This lid closes the battery bay of a firefighting robot's explosion-proof hull, on a flat steel frame 480 mm long (x) and 490 wide (y), with an opening of 410 × 420 and a rubber cord set 24 mm in from the outer edge. It must hold 0.7 MPa from an explosion inside and a 1 MPa test. Measured from the lid's middle and up from the frame, four 28 mm posts for the water cannon stand on it at (185, ±76) and (103, ±57), and bring down a 3.6 kN push that acts 300 mm up; deck skirts are held by M5 screws in both side edges (y = ±245) at x = −175, −55, 85 and 218, 7.75 mm up; and a water pipe 89 mm across runs over the centre line from x = 116 rearward, its underside 22.5 mm up. It is lifted off by hoist, lives in spray and dirt, and 200 are needed a year.

The explosion decides the thickness. Taken as a square plate held at its screw rows, 456 mm apart, a 15.5 mm lid sees 0.308 × 1 × 456² / 15.5² = 267 MPa in the test, which S355 bears. So it is laser-cut from 16 mm plate and ground on the joint's side after the posts and two eyebolt pads are welded on.

Thirty 9 mm holes for M8 screws lie 12 mm in from the edge, outside the cord. They stand closest near the middle of each side, where the pressure lifts the lid most. None lies on the centre line, because a screw head there would reach 23.5 mm up and touch the pipe.

The skirts' M5 threads enter the edges between the screw holes. The lid weighs about 28 kg, so two M8 threads take eyebolts. They are blind, so that they open no path into the hull. The plate alone has room for 8 mm of such thread, with 3 mm of steel left under the drill's point, and a standard M8 eyebolt's 13 mm shank would hold its collar 5 mm off the lid. A loose spacer under the collar would cure that, but can be forgotten at the hoist. So each thread starts in a pad 8 mm high, sawn from 28 mm bar like the posts, welded on all round and then drilled and tapped together with the lid. The thread is 14 mm deep, so the whole shank goes in and the collar seats on the pad, and 5 mm of the lid stays whole under the drill's point.

The model, in build123d:

```python
"""Battery lid. x = 0 is the water cannon's pan axis and z = 0 the ground: the lid's middle is at x = -160, the frame's top at z = 288."""

from build123d import *

PITCH = {3: 0.5, 4: 0.7, 5: 0.8, 6: 1, 8: 1.25, 10: 1.5, 12: 1.75, 16: 2}
SIDES = (-1, 1)
HULL_FRONT = -400
HULL_REAR = 590
HULL_OUT = 245
FRAME_Z = 268.5
FRAME_T = 19.5
LID_T = 15.5
LID_Z = FRAME_Z + FRAME_T
LID_TOP = LID_Z + LID_T
LIDS = ((HULL_FRONT, 80), (130, HULL_REAR))  # battery lid and motor lid
LID_SCREW_IN = 12
LID_SCREW_ALONG, LID_SCREW_OUT = (45, 100, 160), (30, 90, 160)  # from a lid's middle; closest where an explosion inside lifts it most
LID_EYE_OUT = 120  # blind M8 threads for two eyebolts
EYE_PAD_D, EYE_PAD_H = 28, 8  # welded on before tapping, to take an eyebolt's whole 13 mm shank
SKIRT_XS, SKIRT_SCREW_Z = (-335, -215, -75, 58, 180, 272, 395), LID_Z + LID_T / 2
DOWN = (Align.CENTER, Align.CENTER, Align.MAX)
CUT = Mode.SUBTRACT
Y = Vector(0, 1, 0)


def facing(origin, z, x=None):
    return Location(Plane(origin, x_dir=x, z_dir=z))


def on_level(points, z, down=False):
    return [Pos(x, y, z) * Rot(180 * down, 0, 0) for x, y in points]


def outline(*corners):
    """A polygon; a corner with a third number is rounded to that radius."""
    turn = sum(a[0] * b[1] - b[0] * a[1] for a, b in zip(corners, corners[1:] + corners[:1]))
    with BuildSketch() as sketch:
        Polygon(*[c[:2] for c in corners][::1 if turn > 0 else -1], align=None)
        for x, y, radius in (c for c in corners if len(c) == 3):
            fillet(sketch.vertices().sort_by_distance((x, y, 0))[0], radius)
    return sketch.sketch


def panel(x0, x1, y0, y1, radius):
    return outline((x0, y0, radius), (x1, y0, radius), (x1, y1, radius), (x0, y1, radius))


def drilled(places, d, depth):
    """Holes that run down the z of each place; a through thread is one at its major diameter."""
    with Locations(*places):
        Cylinder(d / 2, depth, align=DOWN, mode=CUT)


def tapped(places, d, depth):
    """Blind threads, with the core hole two pitches deeper and the drill's point."""
    core, floor = round(d - PITCH[d], 1) / 2, depth + 2 * PITCH[d]
    section = outline((0, 0), (d / 2, 0), (d / 2, -depth), (core, -depth), (core, -floor), (0, -floor - 0.6 * core))
    with BuildPart() as hole:
        revolve(Plane.XZ * section, Axis.Z)
    with Locations(*places):
        add(hole.part, mode=CUT)


def lid_screws(x0, x1):
    x0, x1, y = x0 + LID_SCREW_IN, x1 - LID_SCREW_IN, HULL_OUT - LID_SCREW_IN
    middle = (x0 + x1) / 2
    along = sorted([x0, middle, x1, *[middle + s * u for s in SIDES for u in LID_SCREW_ALONG]])
    across = sorted(s * v for s in SIDES for v in LID_SCREW_OUT)  # none on the centre line, under the main pipe
    return [(x, s * y) for s in SIDES for x in along] + [(x, v) for x in (x0, x1) for v in across]


def lid_line(lid, inset, radius):
    return panel(lid[0] + inset, lid[1] - inset, inset - HULL_OUT, HULL_OUT - inset, radius)


def skirt_screws(out, lid=(HULL_FRONT, HULL_REAR)):
    return [facing((x, s * out, SKIRT_SCREW_Z), Y * s) for s in SIDES for x in SKIRT_XS if lid[0] < x < lid[1]]


def lid_eyes(lid):
    return on_level([(sum(lid) / 2, s * LID_EYE_OUT) for s in SIDES], LID_TOP + EYE_PAD_H)


with BuildPart() as lid:
    extrude(Plane.XY.offset(LID_Z) * lid_line(LIDS[0], 0, 5), LID_T)
    drilled(on_level(lid_screws(*LIDS[0]), LID_TOP), 9, LID_T)
    tapped(skirt_screws(HULL_OUT, LIDS[0]), 5, 11)
    with Locations(*lid_eyes(LIDS[0])):
        Cylinder(EYE_PAD_D / 2, EYE_PAD_H, align=DOWN)
    tapped(lid_eyes(LIDS[0]), 8, 14)

result = lid.part
```
